A mower's drive wheel needs a cover that hides its screws, keeps cut grass out of its hollow and can be taken off for a wheel change.

Take the rim's inner end face as zero and count outward. The rim's bore is 172 mm across at its mouth, at 35 mm, and 171.5 at 18.5. Ten ribs inside it end at 22.9. Five recesses in the bore, 72 degrees apart, are 10 wide and 1 deep, with their outer ledge at 27.1; they open to the wheel's back, where a thin blade can reach in. Screw heads near the middle stand up to 22.1. A round badge of 24 mm is stuck on the centre.

The cover is the widest point of the mower and brushes along walls and shrubs, in full sun. Numbers: 80,000 a year.

No tools to fit it, and a firm hold when it scrapes a wall: that points to snaps. The cover is one ASA moulding with 2 mm walls, coloured through, so a scratch doesn't show and the sun does little to it.

Its skirt is about 171 mm across and stands on the ten ribs. Five catches, 8 wide, ramp past the rim's mouth and hook some 0.8 mm under the ledges. Their upper faces are square, so a knock can't slide them out; a blade through the recesses from behind presses them in.

Five sunken spokes break up the face and stiffen it as folds do. Their deepest undersides stay more than 3 mm clear of the screws. The hub cap rises 5 mm over the rim's mouth, with a 25 mm recess for the badge.

The tool parts through the catches, so they need no slides.

CAD program (CadQuery, mm):

```python
"""Wheel cover."""

import math
import cadquery as cq

RIB_COVE = 0.8
WHEEL_WIDTH = 35
RIM_R = 89
RIM_INNER = 86
SPOKES = 5
BARB_Z, BARB, BARB_TURN = 26.5, 0.8, 180                                # the cover's five catches
GATE_FLAT = RIM_INNER - 0.8      # on the cover's skirt: the gate's vestige stays clear of the rim
COVER_FOOT = 23                  # its skirt stands on ten ribs
HUB_CAP = (22, 17, 12.5, 5)      # radii of its foot, its face and the badge's recess; height over the rim
POCKET = [(23, -7), (81, -25), (83, 0), (80, 22), (23, 9)]


def outline(corners, radius, grow, z):
    """An anticlockwise convex polygon with round corners, grown all round."""
    points, bends = [cq.Vector(x, y, z) for x, y in corners], []
    r = radius + grow
    for k, p in enumerate(points):
        a, b = (p - points[k - 1]).normalized(), (points[(k + 1) % len(points)] - p).normalized()
        turn = a.getAngle(b)
        out = cq.Vector(a.y + b.y, -a.x - b.x, 0).normalized()
        tip = p + out * (grow / math.cos(turn / 2))
        leg = r * math.tan(turn / 2)
        bends.append((tip - a * leg, tip - out * (r / math.cos(turn / 2) - r), tip + b * leg))
    edges = []
    for k, (start, middle, end) in enumerate(bends):
        edges.append(cq.Edge.makeLine(bends[k - 1][2], start))
        edges.append(cq.Edge.makeThreePointArc(start, middle, end))
    return cq.Wire.assembleEdges(edges)


def turned(profile):
    """A profile of (radius, z) turned about the upright axis."""
    return cq.Workplane("XZ").polyline(profile).close().revolve(360, (0, 0, 0), (0, 1, 0))


def cover_dome():
    r, z = RIM_INNER - 0.55, WHEEL_WIDTH
    foot, face, _, high = HUB_CAP
    return turned([
        (0, COVER_FOOT), (r - 0.4, COVER_FOOT), (r + 0.1, BARB_Z), (r, z - 1), (r - 2, z + 0.4),
        (foot, z + 1.8), (face + 1, z + high - 0.4), (face - 1, z + high), (0, z + high),
    ])


def cover_pockets(wall):
    """The five sunken spokes, each with a deeper lane along one side."""
    z = WHEEL_WIDTH + 3.5
    floor = [(27, -3), (73, -17), (75, 0), (73, 16), (27, 6)]
    lane = [[(28, 0.5), (72, 2), (72, 14.5), (28, 5)], [(30, 2), (70, 5), (70, 13), (30, 4)]]
    pocket = cq.Workplane(obj=cq.Solid.makeLoft(
        [outline(POCKET, 2, wall + 0.5, z), outline(floor, 1.5, 0.6 * wall, z - 8.5 - wall)], True))
    groove = cq.Workplane(obj=cq.Solid.makeLoft(
        [outline(c, 0.6, wall * 0.8, h) for c, h in zip(lane, (z - 8, z - 11 - wall))], True))
    if not wall:
        pocket = pocket.faces("<Z").edges().fillet(RIB_COVE)
        groove = groove.faces("<Z").edges().fillet(0.5)
    pocket = pocket.union(groove)
    if wall:
        # the corner where the lane leaves the pocket's floor
        mouth = pocket.faces("|Z").faces(">Z[-2]").val().innerWires()[0]
        pocket = pocket.newObject(mouth.Edges()).fillet(RIB_COVE)
    return cq.Workplane("XY").newObject(
        [pocket.val().rotate((0, 0, 0), (0, 0, 1), 360 * k / SPOKES) for k in range(SPOKES)])


def cover_room(wall):
    """The hollow behind the wheel cover, rounded where the spokes meet the dome"""
    r, z = RIM_INNER - 0.55 - wall, WHEEL_WIDTH - wall
    foot, face, _, high = HUB_CAP

    def meets_dome(edge):
        at = edge.Center()
        return edge.geomType() != "LINE" and at.z > z and face < math.hypot(at.x, at.y) < RIM_R

    room = (
        turned([(0, 10), (RIM_R + 4, 10), (RIM_R + 4, z + 0.1), (face - 3, z + 2), (0, z + 2)])
        .cut(cover_pockets(wall))
        .edges().filter(meets_dome).fillet(wall / 2)
    )
    rim = (
        turned([(0, COVER_FOOT - wall), (r + 0.2, COVER_FOOT - wall), (r, z - 1), (r - 10, z + 6), (0, z + 6)])
        .edges(cq.selectors.RadiusNthSelector(1)).fillet(1)
    )
    cap = turned([
        (0, z), (foot - 1, z), (foot - 1, z + 1.5), (face + 1 - 0.4 * wall, z + high - 0.4),
        (face - 1 - 0.4 * wall, z + high), (0, z + high),
    ])
    return room.intersect(rim).union(cap)


def make_wheel_cover():
    r, tip = RIM_INNER - 1.3, RIM_INNER + BARB - 0.15
    cover = cover_dome()
    barb = (
        cq.Workplane("XZ")
        .polyline([(r, BARB_Z - 3), (tip, BARB_Z - 0.5), (tip, BARB_Z + 0.5), (r, BARB_Z + 0.5)]).close()
        .extrude(4, both=True)
    )
    for k in range(SPOKES):
        cover = cover.union(barb.rotate((0, 0, 0), (0, 0, 1), BARB_TURN + 360 * k / SPOKES))
    gate = (
        cq.Workplane("XZ")
        .polyline([(GATE_FLAT - 0.1, COVER_FOOT), (RIM_R, COVER_FOOT), (RIM_R, WHEEL_WIDTH),
                   (GATE_FLAT - 0.1, WHEEL_WIDTH), (GATE_FLAT, BARB_Z)]).close()
        .extrude(12, both=True)
    )
    badge = (
        cq.Workplane("XY").workplane(offset=WHEEL_WIDTH + HUB_CAP[3] - 0.6)
        .circle(HUB_CAP[2]).extrude(1.6, taper=-30)
    )
    return cover.cut(cover_room(2)).cut(cover_pockets(0)).cut(gate).cut(badge)


result = make_wheel_cover()
```
